A rubber track with steel cores needs a drive wheel.

- Track: 72 mm pitch on its cord line, which lies 12 mm outside the inner face. One turn must move 13 pitches.
- Each pitch has a pocket in the inner face, 34 mm long, 20 mm wide and 11 mm deep. Midway between pockets a steel bar stands 7 mm inward, 16 mm wide at its crest.
- Guide horns on both sides leave 22 mm between them at the belt.
- Hub: 72 mm spigot and a flange with six M8 threads on a 96 mm circle.
- Torque: 560 N m peak, both directions.
- Grit, mud and water; it wears and gets replaced.
- Yearly need: 240.

Thirteen pitches of 72 mm make a pitch radius of 149 mm, so the belt's inner face runs at 137 mm. The horns leave room for one plate, and 15.88 mm C45 passes between them with 3 mm a side. A flat profile comes straight off the laser and is easily replaced.

The teeth rise 10 mm above the belt's face and leave 1 mm to the pocket's floor. They are about 30 mm wide at that face, in a 34 mm pocket, and taper to a rounded tip so that they enter and leave freely. The flats between them lie 7.2 mm below the face, just under the 7 mm steel bars.

Peak torque gives 560 / 0.149 = 3.8 kN. If one tooth took all of it at the tip, its root would see 17 MPa, so wear decides the life. Five curved slots take out about 0.7 kg. The 72.4 mm bore centres the plate, and six 9 mm holes take the screws.

CAD program (CadQuery, mm):

```python
"""Sprocket."""

from math import cos, pi, radians, sin
import cadquery as cq

PLATE_16 = 15.88
CLEAR = {3: 3.4, 4: 4.5, 5: 5.5, 6: 6.6, 8: 9, 10: 11, 12: 13}
CORD_LINE = 12
TRACK_PITCH = 72
SPROCKET_TEETH, SPROCKET_PCD, SPROCKET_BORE = 13, 96, 72
SPROCKET_SEAT = round(SPROCKET_TEETH * TRACK_PITCH / (2 * pi)) - CORD_LINE


def polar(radius, angle, centre=(0, 0)):
    return centre[0] + radius * cos(radians(angle)), centre[1] + radius * sin(radians(angle))


def circle_of(pcd, count, start=0):
    return [polar(pcd / 2, start + 360 * k / count) for k in range(count)]


def arc_slot(sketch, radius, start, end, width):
    """A round-ended slot along an arc about the origin."""
    inner, outer, middle = radius - width / 2, radius + width / 2, (start + end) / 2
    return (
        sketch.moveTo(*polar(inner, start))
        .threePointArc(polar(inner, middle), polar(inner, end))
        .threePointArc(polar(width / 2, end + 90, polar(radius, end)), polar(outer, end))
        .threePointArc(polar(outer, middle), polar(outer, start))
        .threePointArc(polar(width / 2, start - 90, polar(radius, start)), polar(inner, start))
        .close()
    )


SPROCKET_SCREWS = circle_of(SPROCKET_PCD, 6)

tooth = [(-6.6, -8.5), (10, -3.2), (10, 3.2), (-6.6, 8.5)]  # height over the belt's seat, angle
body = (
    cq.Workplane("XY")
    .polyline([polar(SPROCKET_SEAT + h, a + 360 * k / SPROCKET_TEETH) for k in range(SPROCKET_TEETH) for h, a in tooth])
    .close()
    .extrude(PLATE_16 / 2, both=True)
)
# roots, then tips
body = body.edges("|Z").filter(lambda e: e.Center().Length < SPROCKET_SEAT).fillet(4)
body = body.edges("|Z").filter(lambda e: e.Center().Length > SPROCKET_SEAT + 9.9).fillet(3)

openings = cq.Workplane("XY")
for k in range(5):
    openings = arc_slot(openings, 94, 72 * k, 72 * k + 36, 16)
openings = (
    openings.moveTo(0, 0)
    .circle((SPROCKET_BORE + 0.4) / 2)
    .pushPoints(SPROCKET_SCREWS)
    .circle(CLEAR[8] / 2)
    .extrude(PLATE_16, both=True)
)

result = body.cut(openings)
```
